The outer body of a survey quadcopter keeps rain off its electronics and closes over a metal frame that takes all flight loads; heights count from the underside of the frame's floor, and lengths from the body's origin. The frame is 131 mm wide across its flanks, and its front beam, 21 mm high, spreads to 165 mm at the arm roots; two batteries, whose tops reach 96 mm, slide out aft; screws hold the body to the front arm roots at 25.5 mm and to the frame's flanks at 68 mm; leg sockets (52 mm wide, 44 high, centred 25 mm forward) and rear arm flanges (56 to 108 mm aft, 61 high) need openings. A dry upper bay holds a main board on a 66 × 78 mm screw pattern under a lid that seats at 138 mm with eight screws, and camera pairs 102 mm apart look out at 124 mm in the nose and at 114 mm on the flanks and tail, for 20,000 aircraft a year. The bay also holds a flight controller on a 34 mm square, centred 66 mm aft, and an 8 mm pipe that drains the lid's cooling duct passes down through the body 109 mm forward. A distance sensor looks out between the cameras of each pair, and the nose also takes a 19 mm pilot camera, two gimbal sockets at 66 mm and two gimbal screws at 16 mm.

The shell carries little but has many openings and bosses, so I mould it in PC-ABS. A deck from 98 to 100 mm clears the batteries by 2 mm and parts the dry bay from the open one below. It also suits the tool: a core enters from below, the cavity from above, and they meet at the deck.

The lower walls are 1.8 mm thick. In the upper bay the inside must draft upward while the outside leans in, so the wall goes from about 2.5 mm at the deck to 1.7 mm at the rim. Four slides form the sensor openings, one for each side.

The lid's screw pillars join the wall and are cored from below, but only up to 129.5 mm, as the screw holes reach down to 131 mm. If the pillars ran on to 135.5 mm, just under the lid's lip, each would be solid for 6 mm and about 5.7 mm thick between its screw hole and the outer face, three times the wall, and the flanks would show sink marks. So the pillars end at 131 mm, which leaves a 1.5 mm floor over each core, and round seats, 5.4 mm across at the foot, rise from there to the lid, clear of the wall. The flank outside each core is still 2.9 mm thick, about half as much again as the wall above it, so I look for faint marks there on the first mouldings. Cable openings in the deck have 2.5 mm kerbs, so that stray water doesn't run down them. Ribs under the deck reach to about 0.5 mm above the batteries and keep them on their runners. The shell's main inside corners are rounded by about half a wall, and the feet of the deck's bosses and kerbs by 0.5 mm. The feet of the ribs under the deck, the feet of the screw seats over the front arm roots and at the flanks, the corners where the pillars' tops meet the wall, the upper ends of the pillars' cores, and the upper corners of the leg and arm openings are still sharp, and need 0.5 mm too before the tool is cut, as PC-ABS cracks from sharp corners. The model below doesn't have these radii yet. The round seats on the pillars have 0.3 mm at their feet, as the ledge round them is only 0.37 mm wide.

The part in CadQuery (millimetres):

```python
"""Hull."""

import math
import cadquery as cq

WALL = 1.8
COVE = WALL / 2
RIB_COVE = 0.5
HULL_HALF, NOSE_Y, TAIL_Y, PLAN_RADIUS = 68, -149, 127, 8
HALF_PLAN = [(35, NOSE_Y), (HULL_HALF, -121), (HULL_HALF, 109), (41, TAIL_Y)]
HULL_DRAFT = 0.6
HULL_TOP = 138
PILLAR_TOP = 131  # close over the pillars' cores, as a thick end would sink the flanks
DECK_UNDER, DECK_TOP, DECK_BOSS = 98, 100, 106
DECK_VENT = (0, 14)  # the upper bay breathes here, where the sprue is drilled away
HORN_TOP, HORN_HALF = 28.5, 15
COVER_SCREWS = [(x, y) for x in (-60, 60) for y in (-111, -35, 29, 93)]
GIMBAL_HOLES = [(-15.5, 16), (15.5, 16)]
GIMBAL_BUSH_D = 5
GIMBAL_PORTS = [(-41, 66), (41, 66)]
GIMBAL_PORT_FACE, GIMBAL_PORT_D = 148, 6
DRAIN = (0, -109)
DRAIN_D = 8
FRAME_HALF = 65.6
PAD_DRAFT = 1.5
FLANK_SCREW = (102, 68)
FLANK_SEAT = 3.4
BASELINE = 102
CAMERA_D = 10
PILOT_D = 19
RANGER_LONG, RANGER_WIDE = 22, 10
EYE_FACE = 141
PILOT_FACE = 151
RANGER_FACE = 150
PILOT_X, NOSE_RANGER_X, NOSE_SENSOR_Z, NOSE_BOARD_Y = -11, 18.5, 124, -120
SIDE_SENSOR_Y = -51
SIDE_SENSOR_Z = 114
SIDE_BOARD_X = 48.5
REAR_BOARD_Y = 107
CARRIER_REACH, FOOT_SPAN, WALL_RISE, NOSE_RISE = 3.8, 60, 11, 14
MAIN_SCREWS = [(x, y) for x in (-33, 33) for y in (-45, 33)]
FLIGHT_Y, FLIGHT_HOLES = 66, [(x, y) for x in (-17, 17) for y in (-17, 17)]
FRONT_ROOT = (97, -156, 14)
FRONT_HEADING = -29
ROOT_SEAM = -23
TENON_HIGH = 11.5
TENON_SCREWS = [(-29, 0), (-37, -6), (-37, 6)]
ROOT_FLANGE = (56, 108, 1, 61)
LEG_Y = -25
LEG_FLANGE_HALF, LEG_FLANGE_TOP = 26, 44
PACK_LONG = 155
PACK_WIDE = 90
PACK_Y = 67.5
RUNNER_TOP = 6
PACK_FRONT = PACK_Y - PACK_LONG / 2
RUNNERS = [(109, 0), (20, 0.44)]  # span, and rise to the pack's drafted side
PILOT_22 = 1.75
CLEAR_3 = 3.4
INSERT_3 = 4
SINK_3 = 6.8
TOP = cq.Plane.named("XY")
FRONT = cq.Plane.named("XZ")
BACK = cq.Plane((0, 0, 0), (-1, 0, 0), (0, 1, 0))
RIGHT = cq.Plane.named("YZ")
LEFT = cq.Plane((0, 0, 0), (0, -1, 0), (-1, 0, 0))


def slope(degrees):
    return math.tan(math.radians(degrees))


def box(x0, x1, y0, y1):
    return [(x0, y0), (x1, y0), (x1, y1), (x0, y1)]


def around(x, y, wide, high):
    return box(x - wide / 2, x + wide / 2, y - high / 2, y + high / 2)


def pair(span, y=0, x=0):
    return [(x - span / 2, y), (x + span / 2, y)]


def both_sides(half):
    return [*half, *((-p[0], *p[1:]) for p in reversed(half))]


def outline(corners, radius=0, inset=0):
    """A wire: a polygon moved in by inset, with rounded corners. A corner may bring its own radius."""
    points = [cq.Vector(*c[:2]) for c in corners]
    hand = math.copysign(1, sum(a.cross(b).z for a, b in zip(points, points[1:] + points[:1])))
    turns = []
    for i, p in enumerate(points):
        a, b = (p - points[i - 1]).normalized(), (points[(i + 1) % len(points)] - p).normalized()
        na, nb = cq.Vector(-a.y, a.x) * hand, cq.Vector(-b.y, b.x) * hand
        mitre, convex = (na + nb) * (1 / (1 + na.dot(nb))), math.copysign(1, a.cross(b).z * hand)
        r = corners[i][2] if len(corners[i]) > 2 else radius
        if r:
            r = convex * max(r - convex * inset, 0.3)
            centre = p + mitre * (inset + r)
            turns.append([centre - na * r, centre - mitre.normalized() * r, centre - nb * r])
        else:
            turns.append([p + mitre * inset])
    edges = []
    for before, turn in zip(turns[-1:] + turns, turns):
        edges.append(cq.Edge.makeLine(before[-1], turn[0]))
        if len(turn) == 3:
            edges.append(cq.Edge.makeThreePointArc(*turn))
    return cq.Wire.assembleEdges(edges)


def tiers(corners, radius, levels, on=TOP):
    """One outline lofted through levels of (height, inset)."""
    wires = [outline(corners, radius, inset).moved(cq.Location(on) * cq.Location((0, 0, z))) for z, inset in levels]
    return cq.Workplane(obj=cq.Solid.makeLoft(wires, True))


def block(corners, radius, z0, z1, draft=1.0, on=TOP, inset=0):
    """An extrusion from z0 to z1 that narrows by its draft."""
    return tiers(corners, radius, [(z0, inset), (z1, inset + abs(z1 - z0) * slope(draft))], on)


def blocks(outlines, radius, z0, z1, draft=1.0, inset=0):
    """Several drafted extrusions of one height."""
    return cq.Workplane().newObject([block(corners, radius, z0, z1, draft, inset=inset).val() for corners in outlines])


def posts(spots, d, z0, z1, draft=1.0, on=TOP):
    """Round bosses, d across at z0, that narrow toward z1."""
    high = abs(z1 - z0)
    start, way = cq.Vector(0, 0, 0), cq.Vector(0, 0, math.copysign(1, z1 - z0))
    if draft:
        post = cq.Solid.makeCone(d / 2, d / 2 - high * slope(draft), high, start, way)
    else:
        post = cq.Solid.makeCylinder(d / 2, high, start, way)
    return cq.Workplane(on).workplane(offset=z0).pushPoints(spots).eachpoint(lambda at: post.moved(at), True)


def holes(spots, d, z0, z1, draft=0, on=TOP):
    return posts(spots, d, z0, z1, draft, on)


def countersunk(spots, top, depth, on=TOP):
    """Holes for ISO 10642 M3."""
    sinks = posts(spots, SINK_3 + 0.6, top + 0.3, top + 1 - SINK_3 / 2, 45, on)
    return sinks.add(holes(spots, CLEAR_3, top, top - depth - 0.2, on=on))


def blend(edges, z, radius):
    """Rounds those of the edges that lie at that height."""
    return edges.filter(lambda e: all(abs(e.positionAt(t).z - z) < 0.01 for t in (0, 0.3, 1))).fillet(radius)


def bezel_foot(edge):
    """Whether the edge is where a round bezel meets a slanted wall."""
    b = edge.BoundingBox()
    return b.zmin > DECK_TOP and min(b.xlen, b.ylen, b.zlen) > 5


def bosses(spots, d, z0, z1, draft=1.0, cove=RIB_COVE):
    """Posts that grow out of a wall at z0 with a rounded foot."""
    r, into = d / 2, z0 - 0.2
    profile = outline([(0, into), (r + cove + 0.05, into), (r + cove + 0.05, z0), (r, z0, cove), (r - (z1 - z0) * slope(draft), z1), (0, z1)])
    boss = cq.Solid.revolve(profile.moved(cq.Location(FRONT)), [], 360, cq.Vector(0, 0, 0), cq.Vector(0, 0, 1))
    return cq.Workplane().pushPoints(spots).eachpoint(lambda at: boss.moved(at), True)


def stadium(x, y, wide, high):
    return [(*c, min(wide, high) / 2 - 0.05) for c in around(x, y, wide, high)]


def lobe(x, y, wide, wall, corner=0):
    """A boss at x, y that runs out to the flank at wall, where its corners have that radius."""
    side, r = math.copysign(1, x), wide / 2
    return [(side * wall, y - r, corner), (x - side * r, y - r, r - 0.05), (x - side * r, y + r, r - 0.05), (side * wall, y + r, corner)]


def horn(along, across, side=1):
    """A point of the plan, from its place along and behind a front arm."""
    arm = cq.Location(FRONT_ROOT, (0, 0, 1), FRONT_HEADING)
    x, y, _ = (arm * cq.Location((along, across, 0))).toTuple()[0]
    return side * x, y


def horn_at(y, across):
    """Where a line along the right front arm crosses y."""
    x0, y0 = horn(0, across)
    return x0 + (y - y0) / slope(FRONT_HEADING), y


def pad_plane(side):
    """The frame's drafted flank, on which rear roots and leg sockets bear."""
    return cq.Plane((side * FRAME_HALF, 0, 0), (0, side, 0), (side, 0, slope(PAD_DRAFT)))


def lean(z):
    """How far the hull's wall has leant in at that height."""
    return z * slope(HULL_DRAFT)


HORN_SCREWS = [horn(*spot, side) for side in (-1, 1) for spot in TENON_SCREWS]
WALL_BOARDS = {
    "nose": cq.Plane((0, NOSE_BOARD_Y, NOSE_SENSOR_Z), (1, 0, 0), (0, 1, 0)),
    "tail": cq.Plane((0, REAR_BOARD_Y, SIDE_SENSOR_Z), (-1, 0, 0), (0, -1, 0)),
    "left": cq.Plane((-SIDE_BOARD_X, SIDE_SENSOR_Y, SIDE_SENSOR_Z), (0, 1, 0), (1, 0, 0)),
    "right": cq.Plane((SIDE_BOARD_X, SIDE_SENSOR_Y, SIDE_SENSOR_Z), (0, 1, 0), (-1, 0, 0)),
}


def carrier_frame(name):
    """Under a wall board's carrier, between its foot screws, with x pointing out of the hull."""
    board = WALL_BOARDS[name]
    origin = board.toWorldCoords((0, 0, -CARRIER_REACH)) - cq.Vector(0, 0, NOSE_RISE if name == "nose" else WALL_RISE)
    return cq.Plane(origin, board.zDir * -1, cq.Vector(0, 0, 1))


PLAN = both_sides(HALF_PLAN)
HORN_PLAN = both_sides([(*horn_at(NOSE_Y, -HORN_HALF), 30), horn(-12, -HORN_HALF), horn(-12, HORN_HALF), horn(-60, HORN_HALF)])


def hull_room():
    """All that is open under the deck: nose bay, battery bay, horns and the notches for roots and sockets."""
    room = block(PLAN, PLAN_RADIUS, 0, DECK_UNDER, HULL_DRAFT, inset=WALL)
    room = room.union(block(box(-60.5, 60.5, 100, 150), 0, 0, DECK_UNDER, HULL_DRAFT))
    room = blend(room.edges(), DECK_UNDER, COVE)
    left_half = cq.Workplane().box(100, 400, 200).translate((-50, 0, 0))
    room = room.intersect(left_half).mirror("YZ", union=True)
    room = room.union(tiers(HORN_PLAN, 0, [(0, WALL), (HORN_TOP - 3, WALL + lean(HORN_TOP - 3)), (HORN_TOP - WALL, 3.3)]))
    for side in (-1, 1):
        room = room.union(block(box(side * 55, side * 85, ROOT_FLANGE[0] - 1.5, 140), 0, 0, ROOT_FLANGE[3] + 0.6))
        room = room.union(block(around(side * 70, LEG_Y, 30, 2 * LEG_FLANGE_HALF + 2.4), 0, 0, LEG_FLANGE_TOP + 0.6))
    return room


def upper_room():
    """The dry bay over the deck, round the cover's pillars, which are joined to its wall"""
    rim, top = lean(HULL_TOP) + 1.7, PILLAR_TOP
    foot = rim + lean(HULL_TOP - DECK_TOP)

    def beside_pillar(edge):
        c = edge.Center()
        return DECK_TOP + 1 < c.z < top - 1 and abs(c.x) > 64 and -116 < c.y < 100

    room = block(PLAN, PLAN_RADIUS, DECK_TOP, top, -HULL_DRAFT, inset=foot)
    room = room.cut(blocks([lobe(x, y, 6.8, 65.6) for x, y in COVER_SCREWS], 0, DECK_TOP, top, HULL_DRAFT))
    room = room.edges().filter(beside_pillar).fillet(COVE + 0.3)
    room = blend(room.edges(), DECK_TOP, COVE)
    return room.union(block(PLAN, PLAN_RADIUS, HULL_TOP, top, HULL_DRAFT, inset=rim))


def pillar_cores():
    return blocks([lobe(x, y, 4, 64.1, COVE) for x, y in COVER_SCREWS], 0, DECK_UNDER, HULL_TOP - 8.5, HULL_DRAFT)


def hull_form():
    """Body and horns, solid."""
    form = tiers(HORN_PLAN, 0, [(0, 0), (HORN_TOP - 2.4, lean(HORN_TOP - 2.4)), (HORN_TOP - 0.7, 1), (HORN_TOP, 2.6)])
    for side in (-1, 1):
        form = form.cut(block([horn(a, b, side) for a, b in box(ROOT_SEAM - 0.2, 0, -25, 25)], 0, -1, 40, -HULL_DRAFT))
    return form.union(block(PLAN, PLAN_RADIUS, 0, HULL_TOP, HULL_DRAFT))


cove = tiers(PLAN, PLAN_RADIUS, [(HORN_TOP, -4), (HORN_TOP + 1, -1.8), (HORN_TOP + 3, -0.4), (HORN_TOP + 7, 0.8)])
cove = cove.intersect(block(HORN_PLAN, 0, HORN_TOP, HORN_TOP + 8, 10, inset=2.8))
nose_eyes, tail_eyes = pair(BASELINE, NOSE_SENSOR_Z), pair(BASELINE, SIDE_SENSOR_Z)
flanks = [(RIGHT, SIDE_SENSOR_Y), (LEFT, -SIDE_SENSOR_Y)]
nose_ranger = stadium(NOSE_RANGER_X, NOSE_SENSOR_Z, RANGER_WIDE, RANGER_LONG)
tail_ranger = stadium(0, SIDE_SENSOR_Z, RANGER_LONG, RANGER_WIDE)

hull = hull_form().union(cove)

# Bezels
hull = hull.union(posts(nose_eyes, 17.5, 124, EYE_FACE, 4, FRONT))
hull = hull.edges().filter(lambda e: bezel_foot(e) and e.Center().y < 0).fillet(COVE)
hull = hull.union(posts([(PILOT_X, NOSE_SENSOR_Z)], 27.6, 146.8, PILOT_FACE, 20, FRONT))
hull = hull.union(block(nose_ranger, 0, 146.8, RANGER_FACE, 15, FRONT, -2.8))
hull = hull.union(posts(GIMBAL_PORTS, 11, 137, GIMBAL_PORT_FACE, 4, FRONT))
hull = hull.union(posts(tail_eyes, 17, 111, TAIL_Y, 4, BACK))
hull = hull.edges().filter(lambda e: bezel_foot(e) and e.Center().y > 0).fillet(COVE)
hull = hull.union(block(tail_ranger, 0, TAIL_Y - 2, TAIL_Y, 25, BACK, -3))
for face, middle in flanks:
    hull = hull.union(posts(pair(BASELINE, SIDE_SENSOR_Z, middle), 16, 66, HULL_HALF, 25, face))
    hull = hull.union(block(stadium(middle, SIDE_SENSOR_Z, RANGER_LONG, RANGER_WIDE), 0, 66, HULL_HALF, 25, face, -3))
hull = hull.cut(hull_room()).cut(upper_room())

# Sensor openings
hull = hull.cut(holes(nose_eyes, CAMERA_D + 1, EYE_FACE, 122, 1, FRONT))
hull = hull.cut(holes([(PILOT_X, NOSE_SENSOR_Z)], PILOT_D + 1.2, PILOT_FACE, 144, 3, FRONT))
hull = hull.cut(block(nose_ranger, 0, RANGER_FACE, 144, 2, FRONT, -0.45))
hull = hull.cut(holes(GIMBAL_PORTS, GIMBAL_PORT_D, GIMBAL_PORT_FACE, 135, 0.6, FRONT))
hull = hull.cut(holes(GIMBAL_HOLES, GIMBAL_BUSH_D + 0.2, 150, 145, 1, FRONT))
hull = hull.cut(holes(tail_eyes, CAMERA_D + 1, TAIL_Y, 109, 1, BACK))
hull = hull.cut(block(tail_ranger, 0, TAIL_Y, 122, 2, BACK, -0.45))
for face, middle in flanks:
    hull = hull.cut(holes(pair(BASELINE, SIDE_SENSOR_Z, middle), CAMERA_D + 0.8, HULL_HALF, 63, 2, face))
    hull = hull.cut(block(stadium(middle, SIDE_SENSOR_Z, RANGER_LONG, RANGER_WIDE), 0, HULL_HALF, 63, 2, face, -0.45))

# The cover's pillars end in round seats, whose feet just fit the ledge, and are cored from below
hull = hull.union(bosses(COVER_SCREWS, 5.4, PILLAR_TOP, HULL_TOP, cove=0.3))
hull = hull.cut(pillar_cores())
hull = hull.cut(holes(COVER_SCREWS, PILOT_22, HULL_TOP, HULL_TOP - 7))

# Deck: kerbed cable ways, the drain pipe's collar and bosses
ways = [around(x, y, 18, 42) for x, y in pair(64, -77)]
hull = hull.union(blocks(ways, 5, DECK_TOP, DECK_TOP + 2.5, 3, inset=-1.6))
kerbs = cq.selectors.BoxSelector((-45, -101, DECK_TOP - 1), (45, -53, DECK_TOP + 1))
hull = blend(hull.edges(kerbs), DECK_TOP, RIB_COVE)
hull = hull.cut(blocks(ways, 5, DECK_TOP + 2.5, DECK_UNDER, 3))
hull = hull.union(bosses([DRAIN], DRAIN_D + 3.4, DECK_TOP, DECK_BOSS))
hull = hull.cut(holes([DRAIN], DRAIN_D + 0.3, DECK_BOSS, DECK_UNDER, HULL_DRAFT))
seats = [(MAIN_SCREWS, DECK_BOSS)]
for foot in map(carrier_frame, WALL_BOARDS):
    seats.append(([foot.toWorldCoords((0, y)).toTuple()[:2] for y, _ in pair(FOOT_SPAN)], foot.origin.z))
for spots, top in seats:
    hull = hull.union(bosses(spots, 5.6, DECK_TOP, top))
    hull = hull.cut(holes(spots, PILOT_22, top, DECK_TOP if top >= DECK_BOSS else DECK_UNDER))
dampers = [(x, y + FLIGHT_Y) for x, y in FLIGHT_HOLES]
hull = hull.union(bosses(dampers, 8.2, DECK_TOP, DECK_BOSS))
hull = hull.cut(holes(dampers, INSERT_3, DECK_BOSS, DECK_TOP))
hull = hull.cut(holes([DECK_VENT], 8, DECK_TOP, DECK_UNDER))

# Seats on the front roots
hull = hull.union(posts(HORN_SCREWS, 8, HORN_TOP - WALL, FRONT_ROOT[2] + TENON_HIGH, 3))
hull = hull.cut(countersunk(HORN_SCREWS, HORN_TOP, 4))

# Seats on the frame's rear pads, and the ribs that keep the packs on their runners
y, z = FLANK_SCREW
for side in (-1, 1):
    ends = [
        outline(box(side * (FRAME_HALF - h * slope(PAD_DRAFT)), side * 66, y - half, y + half)).moved(cq.Location((0, 0, h)))
        for h, half in ((ROOT_FLANGE[3] + 2, 3.5), (DECK_UNDER, 3.9))
    ]
    hull = hull.union(cq.Workplane(obj=cq.Solid.makeLoft(ends, True)))
    hull = hull.cut(countersunk([(side * y, z)], FLANK_SEAT, FLANK_SEAT, pad_plane(side)))
for span, rise in RUNNERS:
    ribs = [box(x - 0.8, x + 0.8, PACK_FRONT + 2, 107) for x, _ in pair(span)]
    hull = hull.union(blocks(ribs, 0.7, DECK_UNDER, RUNNER_TOP + PACK_WIDE + 0.5 - rise, 3))

result = hull
```
